Inside a robot's mast, a screw lifts a tubular neck. This part guides the neck at its lower bush and holds the top of the screw. Datum: the neck's axis, at the part's underside.

- The mast is an aluminium channel, open to the back, 54 mm wide inside. Its front wall's inner face is 21 mm ahead of the axis, and its side walls end 36 mm behind it. It can be drilled to suit.
- The neck's bush has a 36 mm seat and grips a thickness of 30 mm.
- The screw's axis is 33 mm behind the neck's. Its bearing, 22 × 7 mm, enters from below and takes up to 450 N upward.
- The mast's rear cover rests 48 mm behind the axis, on two M4 screws 19 mm to either side, 15 mm up.

The carriage can also strike the bush from below with 450 N. A push on the robot's head puts about 205 N sideways on the bush. 500 a year.

Neck and screw must stay parallel, so both seats belong in one piece. It is milled from 6061 aluminium, and the bush's bore and the bearing's seat are cut in the same set-up as the outline that locates it in the channel.

The block is 53.9 mm wide, which leaves 0.05 mm a side, and runs from the channel's front wall to the cover's seat, 69 mm. Its height is the bush's grip, 30 mm. The bearing's seat is 7.5 mm deep, and a 17 mm hole continues through, so a shoulder takes the upward thrust. Between bore and seat 4 mm of metal remains.

Two M4 threads in each flank hold it to the channel. They lie 13 mm ahead of the neck's axis and 18 mm behind it, clear of the 36 mm bore. The lifting screw's thrust loads the rear pair most, with 450 × 46/31 = 668 N. Two more M4 threads in the back take the cover.

The model, in FreeCAD:

```python
"""Mid block, drawn where it stands in the robot: the neck's axis is the z axis, the front is toward -y, and the underside, the brief's datum, lies at z = 692."""

import FreeCAD as App
import Part
from FreeCAD import Vector

SIDES = (-1, 1)
X, Y, Z = Vector(1, 0, 0), Vector(0, 1, 0), Vector(0, 0, 1)
BEARING_GRIP = 0.01
COLUMN_MOUNT_X = 19
SPINE_W = 60
SPINE_WALL = 3
SPINE_FRONT = -24
INNER_HALF, INNER_FRONT = SPINE_W / 2 - SPINE_WALL, SPINE_FRONT + SPINE_WALL
BLOCK_REAR = 48  # back face of the blocks in the spine
LIFT_RANGE = (-40, 160)
SCREW_Y = 33
CARRIAGE_Z = 500
CARRIAGE_H = 30
GUIDE_H = 30
MID_H = GUIDE_H  # both take the same bush
BUSH_OD = 36
BUSH_FLANGE_T = 2
MID_Z = CARRIAGE_Z + CARRIAGE_H + LIFT_RANGE[1] + BUSH_FLANGE_T
SCREW_BEARING = (8, 12.5, 22, 7)
SPINE_SCREW_Y = (-13, 18)
PITCH = {2: 0.4, 3: 0.5, 4: 0.7, 5: 0.8, 6: 1, 8: 1.25, 10: 1.5, 12: 1.75}
TAP_DRILL = {2: 1.6, 3: 2.5, 4: 3.3, 5: 4.2, 6: 5, 8: 6.8, 10: 8.5, 12: 10.2}


class Holes:
    """Like holes that enter at places and run along way. kind: drilled, tapped or bored (a seat)."""

    def __init__(self, kind, d, depth, way, places, through=True, sink=0):
        self.kind = kind
        self.d = d
        self.depth = depth
        self.way = way
        self.places = [Vector(*place) for place in places]
        self.through = through
        self.sink = sink

    @property
    def drill_depth(self):
        """A blind thread is drilled three pitches deeper."""
        blind_thread = self.kind == "tapped" and not self.through
        return self.depth + (3 * PITCH[self.d] if blind_thread else 0)

    @property
    def far_mouths(self):
        """A seat that goes through has its lead-in at both ends."""
        return [place + self.way * self.depth for place in self.places if self.through and self.kind == "bored"]

    @property
    def drill_d(self):
        return TAP_DRILL[self.d] if self.kind == "tapped" else self.d


def mirrored(half):
    return half + [(-x, y) for x, y in reversed(half)]


def make_holes(part, table):
    """Cuts a table of holes from the part."""
    for holes in table:
        for place in holes.places:
            part = part.cut(Part.makeCylinder(holes.d / 2, holes.depth, place, holes.way))
            if holes.drill_depth > holes.depth:
                part = part.cut(Part.makeCylinder(holes.drill_d / 2, holes.drill_depth, place, holes.way))
        if holes.sink:
            mouths = [(place, holes.way) for place in holes.places]
            mouths += [(place, holes.way * -1) for place in holes.far_mouths]
            for place, way in mouths:
                part = part.cut(Part.makeCone(holes.sink / 2, holes.d / 2, (holes.sink - holes.d) / 2, place, way))
    return part


BLOCK_HALF = INNER_HALF - 0.05


def side_places(side, half, heights):
    return [(side * half, y, z) for z in heights for y in SPINE_SCREW_Y]


def side_threads(z, size=4, depth=9):
    return [Holes("tapped", size, depth, X * -s, side_places(s, BLOCK_HALF, [z]), through=False) for s in SIDES]


def mount_threads(z):
    return [Holes("tapped", 4, 10, Y * -1, [(s * COLUMN_MOUNT_X, BLOCK_REAR, z) for s in SIDES], through=False)]


def block_plan(rear, z):
    """What fills the spine, from its front wall back to rear."""
    c = 1.5
    outline = mirrored([(BLOCK_HALF - c, INNER_FRONT), (BLOCK_HALF, INNER_FRONT + c),
                        (BLOCK_HALF, rear - c), (BLOCK_HALF - c, rear)])
    points = [Vector(x, y, z) for x, y in outline]
    return Part.Face(Part.makePolygon(points + points[:1]))


BEARING_SEAT = SCREW_BEARING[3] + 0.5
MID_ROW = MID_Z + MID_H / 2
MID_HOLES = [Holes("bored", SCREW_BEARING[2] - BEARING_GRIP, BEARING_SEAT, Z, [(0, SCREW_Y, MID_Z)], through=False, sink=SCREW_BEARING[2] + 0.8),
             Holes("drilled", 17, MID_H, Z, [(0, SCREW_Y, MID_Z)]),
             Holes("bored", BUSH_OD, MID_H, Z, [(0, 0, MID_Z)], sink=BUSH_OD + 1),
             *side_threads(MID_ROW), *mount_threads(MID_ROW)]

part = block_plan(BLOCK_REAR, MID_Z).extrude(Z * MID_H)
part = make_holes(part, MID_HOLES)

result = part
Part.show(result)
```
